On each side of a small aircraft's hull a notch gives access to a socket, on one side for the memory card. One piece, the same for both sides, closes the notch against dust and splashes.

- The notch is 16 mm long at its top and 8.5 mm high. It widens by 1° a side toward the hull's lower edge, where a belly plate closes it.
- The hull's wall is 1.2 mm thick at the lower edge and 1.5 mm at the notch's top.
- The card's end, 11 mm wide, reaches to 1 mm inside the wall's outer face, between 3.7 and 5.5 mm above the lower edge.
- Opens with a fingernail, many times; must not fall out in flight.
- 800,000 a year.

Opened by fingernail and held without screws, this is best a soft plug that grips by its own squeeze. I mould it in TPE, with no hinge or catch to break.

The plug is 0.15 mm larger than the notch at each end and follows its 1° lean. Behind the wall a lip 0.55 mm thick reaches up to 0.7 mm past each end of the plug. It keeps the door from being drawn outward, yet bends enough to let it go when pulled.

A nick 8 mm long and 1.4 mm high at the lower edge lets the fingernail in from below. Alone it wouldn't do: it is only 0.5 mm deep, down to the hull's face, and has no edge that a nail can get behind to pull. So a tab hangs over the nick, 8 mm long and 1 mm thick, with 0.8 mm free behind it; TPE is soft enough to strip it from the mould. The tab stands 1.8 mm out from the hull's lower edge. On the inside a recess of 13.2 x 2.2 mm makes room for the card's end and leaves about 1.2 mm of material outside it. The other side doesn't need the recess, but with it one mould serves both.

The model, in build123d:

```python
"""Door. x runs outward from the middle of the hull, y along it from the notch's middle, z up. The hull's lower edge is at z = 13, and the wall's outer face there at x = 28."""

import math
from build123d import *

WALL = 1.2
KEEL_Z = 13
HULL_HALF = [(16.5, -42, 2), (17.5, -26, 4), (28, -13, 4), (28, 90, 5), (17, 101.5, 4)]
MAIN_Z = 18.5
DOOR_LONG = 16
DOOR_TOP = 21.5


def rect(x0, x1, y0, y1, r=0):
    return [(x0, y0, r), (x1, y0, r), (x1, y1, r), (x0, y1, r)]


def outline(plan, grow=0.0, z=0.0):
    """The wire through corners (x, y) or (x, y, radius), moved outward by grow."""
    p = [Vector(c[0], c[1], z) for c in plan]
    hand = math.copysign(1, sum(a.X * b.Y - a.Y * b.X for a, b in zip(p, p[1:] + p[:1])))
    corners = []
    for k, c in enumerate(plan):
        a, b = (p[k] - p[k - 1]).normalized(), (p[(k + 1) % len(p)] - p[k]).normalized()
        turn = math.atan2(a.cross(b).Z, a.dot(b))
        out = Vector(a.Y + b.Y, -a.X - b.X).normalized() * hand
        tip, bulge = p[k] + out * (grow / math.cos(turn / 2)), math.copysign(1, turn * hand)
        r = max(c[2] + grow * bulge, 0.15) if len(c) > 2 and c[2] else 0
        leg = r * math.tan(abs(turn) / 2)
        corners.append((tip - a * leg, tip - out * (bulge * r * (1 / math.cos(turn / 2) - 1)), tip + b * leg))
    edges = []
    for k, (start, middle, end) in enumerate(corners):
        if (end - start).length > 1e-6:
            edges.append(Edge.make_three_point_arc(start, middle, end))
        if (corners[(k + 1) % len(p)][0] - end).length > 1e-6:
            edges.append(Edge.make_line(end, corners[(k + 1) % len(p)][0]))
    return Wire(edges)


def prism(plan, z0, z1, draft=0.0, grow=0.0, at=Plane.XY):
    """The plan at z0, drawn to z1; it narrows on the way by draft."""
    if not draft:
        return Solid.extrude(at * Face(outline(plan, grow, z0)), at.z_dir * (z1 - z0))
    return Solid.make_loft([at * outline(plan, grow, z0), at * outline(plan, grow - abs(z1 - z0) * math.tan(math.radians(draft)), z1)], True)


def block(x0, x1, y0, y1, z0, z1, draft=0.0, at=Plane.XY):
    return prism(rect(x0, x1, y0, y1), z0, z1, draft, at=at)


def cut(*solids):
    add(list(solids), mode=Mode.SUBTRACT)


DOOR_LIP = HULL_HALF[2][0] - WALL - 0.13

half = DOOR_LONG / 2 + 0.15
with BuildPart() as door:
    add([block(DOOR_LIP, 28.4, -half, half, DOOR_TOP, KEEL_Z, -1), block(DOOR_LIP - 0.55, DOOR_LIP, -half - 0.7, half + 0.7, KEEL_Z, DOOR_TOP)])
    add(block(28, 29.8, -4, 4, KEEL_Z, KEEL_Z + 3))  # the tab that a fingernail pulls
    cut(block(28, 28.8, -4, 4, KEEL_Z - 1, KEEL_Z + 1.4))  # the nick, open from below, with room for the nail behind the tab
    cut(block(DOOR_LIP - 1, 27.3, -6.6, 6.6, MAIN_Z - 2, MAIN_Z + 0.2))  # room for the end of the card

result = door.part
```
